Two rear posts of a plane magazine stand just outside the launcher's deck, with nothing under their feet. Carry them on the deck. Datums: the deck's centreline and the top of its rails. The rails are tubes 9.525 mm wide and 19.05 mm high, at 74.5 mm either side, and may be drilled from above for M3. The posts are 12.7 mm square, at 85.6 mm either side, feet level with the rails' tops; their front faces are flush and free. A sideways M3 bolt already crosses each post 5.4 mm above its foot. A hand leaning on the magazine can put 50 N on one post. It's for indoor use, and one a year is enough.

A cross tube lies on both rails and reaches out in front of the posts, so each post hangs on it only 11.1 mm outside the rail. At 50 N that is 0.56 N m; at the drilled section (312 mm³) it gives under 2 MPa. Strength is no issue, so room for two bolts at each end picks the size.

A 15.875 mm square 6063 tube with 1.5 mm walls has that room. An upright M3 bolt goes down through tube and rail at 74.5 mm, and a level one through post and tube at 85.6 mm.

The level bolt sits 10.9 mm above the rails, 3 mm over the tube's middle. That puts it 5.6 mm above the sideways bolt in the same post, so the two miss each other. The tube is sawn square at 184 mm, flush with the posts' outer sides.

Undrilled, the tube couldn't be fastened to rails or posts. So it has four 3.4 mm holes, each through both walls: two upright ones on the tube's middle line, 74.5 mm either side of the centreline, and two level ones 85.6 mm either side, 3 mm above the tube's middle.

The model, in build123d:

```python
"""Right bearer. The origin is the tube's middle, on the deck's centreline and 7.94 mm above the rails' tops; x runs across the deck, z up."""

import math
from collections import defaultdict, namedtuple
from build123d import *

T10 = 9.525
T12 = 12.7
T15 = 15.875
T20 = 19.05
T40 = 38.1
WALL = 1.5  # tube wall
PITCH = {1.6: 0.35, 3: 0.5, 4: 0.7, 5: 0.8}
BASE_HALF, SIDE_HALF = 390, 250  # half across flats; half a long side
RAIL_LOW = 33.5
ROOT2, TAN_MITRE = math.sqrt(2), math.tan(math.radians(22.5))
BEAM_IN = 337  # motor beam's inner face from the centre
BEAM_LINE = BEAM_IN + T20 / 2
TOWER_X, TOWER_Y, TOWER_GAP = 235, -103.5, 12
TOWER_HALF = TOWER_GAP / 2 + T20
HINGE_Z, CENTRE_DROP = 650, 95
SCREW_Y, POST_X = 117, 56
FOOT_Z, STUB_TOP, BRACE_FOOT = RAIL_LOW - T15, 110, 100
SPACER_Y = SCREW_Y - (T20 + T40) / 2
REAR_CROSS_Y = SPACER_Y - (T40 + T15) / 2
BACK_STUB_Y = REAR_CROSS_Y + (T15 + T20) / 2
POST_DOWN, BRACE_DOWN = 90, 138  # post's top and brace's head under the hinge
BACK_BRACE_Z = 440
TIE_HALF = 266
REAR_BATTEN_Y = 283
STRUT_L = 44
DECK_X, DECK_FRONT, DECK_REAR = 74.5, -250, 370
DECK_HALF, DECK_TOP = DECK_X + T10 / 2, T20 / 2
UPPER_REAR = 330
LEFT_FRONT = -222
CENTRE_FRONT = -272
LEFT_POST_X = 92
LEFT_POST_Y = (-72, 212)
LEFT_TOP = 253
LATTICE_Z = (69, 125)
RIGHT_POST_X = DECK_HALF + T12 / 2
RIGHT_POST_Y = (-54, 228)
RIGHT_TOP = 252
RIGHT_FACE, RIGHT_BACK = RIGHT_POST_Y[0] - T12 / 2, RIGHT_POST_Y[1] + T12 / 2
RIGHT_OUT = RIGHT_POST_X + T12 / 2
GATE_TOP = 223
HEAD_Z = 170
HEAD_FRONT = -140
HEAD_HALF = RIGHT_OUT + T10
ARM_REAR = -8
HEAD_STRUT = ((-22, HEAD_Z + T12 / 2), (18, RIGHT_TOP - T20 / 2))
CASE_ARM_FRONT = -320
STOP_AT = (13, -342)
STOP_POSTS = (38, 77)
BATTEN_Y = STOP_AT[1] + STOP_POSTS[1] / 2


def brace_length(a, b, section=T15):
    return round(math.dist(a, b) + section, 1)


def brace_ends(hinge_z):
    return (TOWER_Y, BRACE_FOOT), (SCREW_Y, hinge_z - BRACE_DOWN)


BACK_BRACE = ((BACK_STUB_Y, BRACE_FOOT), (TOWER_Y, BACK_BRACE_Z))
Tube = namedtuple("Tube", "w h length mitre", defaults=(0,))
TUBES = {
    "End rail": Tube(T20, T40, 2 * SIDE_HALF - T20 * TAN_MITRE, 22.5),
    "Side rail": Tube(T20, T40, 2 * SIDE_HALF - T20 * TAN_MITRE, 22.5),
    "Corner rail": Tube(T20, T40, (BASE_HALF - SIDE_HALF) * ROOT2 - T20 * TAN_MITRE, 22.5),
    "Motor beam": Tube(T20, T40, 2 * ((BASE_HALF - T20) * ROOT2 - BEAM_LINE), -45),
    "Front cross rail": Tube(T15, T15, 2 * BASE_HALF),
    "Rear cross rail": Tube(T15, T15, 2 * BASE_HALF),
    "Floor bearer": Tube(T15, T15, 2 * (TOWER_X + TOWER_HALF)),
    "Floor batten": Tube(T15, T15, 2 * round(BEAM_IN * ROOT2 + BATTEN_Y - 1), 45),
    "Rear bearer": Tube(T15, T15, 2 * (TOWER_X + POST_X) + T20),
    "Rear batten": Tube(T15, T15, 2 * round(BEAM_IN * ROOT2 - REAR_BATTEN_Y - 1), -45),
    "Tower tube": Tube(T20, T20, HINGE_Z - T12 / 2 - FOOT_Z),
    "Centre tower tube": Tube(T20, T20, HINGE_Z - CENTRE_DROP - T12 / 2 - FOOT_Z),
    "Stub": Tube(T20, T20, STUB_TOP - FOOT_Z),
    "Post spacer": Tube(T20, T40, STUB_TOP - FOOT_Z),
    "Rear post": Tube(T20, T20, HINGE_Z - POST_DOWN - FOOT_Z),
    "Centre rear post": Tube(T20, T20, HINGE_Z - CENTRE_DROP - POST_DOWN - FOOT_Z),
    "Brace": Tube(T15, T15, brace_length(*brace_ends(HINGE_Z))),
    "Receiver brace": Tube(T15, T15, brace_length(*brace_ends(HINGE_Z))),
    "Centre brace": Tube(T15, T15, brace_length(*brace_ends(HINGE_Z - CENTRE_DROP))),
    "Back brace": Tube(T15, T15, brace_length(*BACK_BRACE)),
    "Cross tie": Tube(T10, T20, 2 * TIE_HALF),
    "Case arm": Tube(T10, T15, TOWER_Y + T20 / 2 - CASE_ARM_FRONT),
    "Nut strut": Tube(T10, T15, STRUT_L),
    "Deck rail": Tube(T10, T20, DECK_REAR - DECK_FRONT),
    "Left upper rail": Tube(T10, T15, LEFT_POST_Y[1] + 30 - LEFT_FRONT),
    "Centre upper rail": Tube(T10, T15, UPPER_REAR - CENTRE_FRONT),
    "Bearer": Tube(T15, T15, 2 * LEFT_POST_X + T12),
    "Centre bearer": Tube(T15, T15, 2 * DECK_HALF),
    "Left post": Tube(T12, T12, LEFT_TOP - DECK_TOP),
    "Lattice post": Tube(T12, T12, LATTICE_Z[1] - DECK_TOP - 3),
    "Lift bearer": Tube(T20, T15, 2 * HEAD_HALF),
    "Right bearer": Tube(T15, T15, 2 * RIGHT_OUT),
    "Right front post": Tube(T12, T12, RIGHT_TOP - DECK_TOP),
    "Right rear post": Tube(T12, T12, RIGHT_TOP - DECK_TOP),
    "Guide post": Tube(T12, T12, GATE_TOP - DECK_TOP),
    "Stringer": Tube(T10, T12, RIGHT_BACK - RIGHT_FACE),
    "Top rail": Tube(T10, T20, RIGHT_BACK - RIGHT_FACE),
    "Head arm": Tube(T10, T12, ARM_REAR - HEAD_FRONT),
    "Head strut": Tube(T12, T12, brace_length(*HEAD_STRUT, T12)),
}
CLEAR = 3.4  # clearance drill for M3
Bore = namedtuple("Bore", "at way d depth tap ream")  # tap: length of thread, 0 for none
HOLES = defaultdict(list)
for s in (-1, 1):  # each starts outside the tube and passes both walls
    HOLES["Right bearer"] += [
        Bore((s * DECK_X, 0, T15), (0, 0, -1), CLEAR, 2 * T15, 0, False),  # upright, to the rail
        Bore((s * RIGHT_POST_X, T15, 3), (0, -1, 0), CLEAR, 2 * T15, 0, False),  # level, to the post; misses its sideways bolt
    ]


def drill_holes(piece):
    """Cuts the holes listed in HOLES; a blind tapped hole runs on at its core size, and a reamed one has a lead-in."""
    cutters = []
    for hole in HOLES[piece]:
        plane = Plane(hole.at, z_dir=hole.way)
        cutters.append(Solid.make_cylinder(hole.d / 2, hole.tap or hole.depth, plane))
        if 0 < hole.tap < hole.depth:
            cutters.append(Solid.make_cylinder((hole.d - PITCH[hole.d]) / 2, hole.depth - hole.tap, plane.offset(hole.tap)))
        if hole.ream:
            cutters.append(Solid.make_cone(hole.d / 2 + EDGE, hole.d / 2 - EDGE, 2 * EDGE, plane))
    if cutters:
        add(cutters, mode=Mode.SUBTRACT)


def mirrored(half):
    """An outline from its right half."""
    return [*half, *((-x, y) for x, y in reversed(half))]


EDGE = 0.3  # lead-in chamfers
piece = "Right bearer"

w, h, length, mitre = TUBES[piece]
lean = math.tan(math.radians(mitre)) * w / 2
with BuildPart() as part:
    with BuildSketch(Plane.YZ):
        Rectangle(w, h)
        Rectangle(w - 2 * WALL, h - 2 * WALL, mode=Mode.SUBTRACT)
    extrude(amount=length / 2 + abs(lean), both=True)
    if mitre:
        with BuildSketch():
            Polygon(*mirrored([(length / 2 - 2 * lean, -w), (length / 2 + 2 * lean, w)]), align=None)
        extrude(amount=h, both=True, mode=Mode.INTERSECT)
    drill_holes(piece)

result = part.part
```
